A small dust shutter in an RJ45 jack must close by itself when the plug is drawn out. This part returns it.

Measured from the shutter's pivot axis:

- The pivot pin is 1.4 mm in diameter. Along it, 2.2 mm is free beside the shutter's middle; round it there is room for a diameter of 2.2 mm.
- The jack's fixed roof lies 1.0 mm above the axis and extends to the rear.
- The shutter has a flat seat, tangent to a circle of 1.0 mm radius on its front side. With the shutter shut, the seat runs down and to the rear at 27° from vertical. It carries from 2 to 3.5 mm past the tangent point.
- The shutter weighs about 0.2 g, with its centre 5 mm from the axis. It swings up to 91.5°, and must be held shut in any position of the jack.
- 480,000 are needed each year.

A torsion spring fits round the pin and needs no fixing. It is wound from 0.2 mm stainless 301 wire on a wire former.

The coil's mean radius is 0.9 mm: 0.1 mm clear of the pin inside and 2.0 mm across outside. Its 6.3 turns at 0.24 mm pitch take 1.7 mm along the pin, and the turns do not rub. One 3.4 mm leg runs to the rear under the roof. The other lies on the shutter's seat and ends just short of its 3.5 mm limit.

The rate is 190,000 × 0.2⁴ / (64 × 1.8 × 6.3) = 0.42 N·mm per radian. Fitted with 20° of preload it gives 0.15 N·mm when shut; the shutter's weight needs about 0.01. Fully open, at 111.5°, it gives 0.82 N·mm, or about 1,040 MPa in the wire before the coil's curvature is counted. Hard-drawn wire this thin stands that.

The program draws the spring as wound, before it is fitted. The seat's leg stands 20° further forward than the seat, at 7° from vertical instead of 27°, and fitting turns it back. Wound to its fitted shape, the spring would have no preload and would not hold the shutter.

The part in FreeCAD (millimetres):

```python
"""Shutter spring, drawn as wound; fitting turns the seat's leg to the rear by PRELOAD.

The pivot axis is Z; +X is up and +Y is the jack's front.
"""

import FreeCAD as App
import Part
from FreeCAD import Vector

WIRE = 0.2
COIL_R = 0.9
COIL_PITCH = 0.24
COILS = 6
LEG = 3.4
LEG_LEAN = 27  # as fitted, with the shutter shut
PRELOAD = 20
COIL_TURN = 360 * COILS + 90 + LEG_LEAN - PRELOAD
COIL_L = COIL_PITCH * COIL_TURN / 360

coil = Part.makeHelix(COIL_PITCH, COIL_L, COIL_R).Edges[0]
coil_start, coil_end = coil.valueAt(coil.FirstParameter), coil.valueAt(coil.LastParameter)
start_dir, end_dir = coil.tangentAt(coil.FirstParameter), coil.tangentAt(coil.LastParameter)
leg_start = coil_start - start_dir * LEG
leg_end = coil_end + end_dir * LEG

path = Part.Wire(
    [
        Part.makeLine(leg_start, coil_start),
        coil,
        Part.makeLine(coil_end, leg_end),
    ]
)

profile = Part.Wire(Part.Circle(leg_start, start_dir, WIRE / 2).toShape())
result = path.makePipeShell([profile], True, False)
Part.show(result)
```
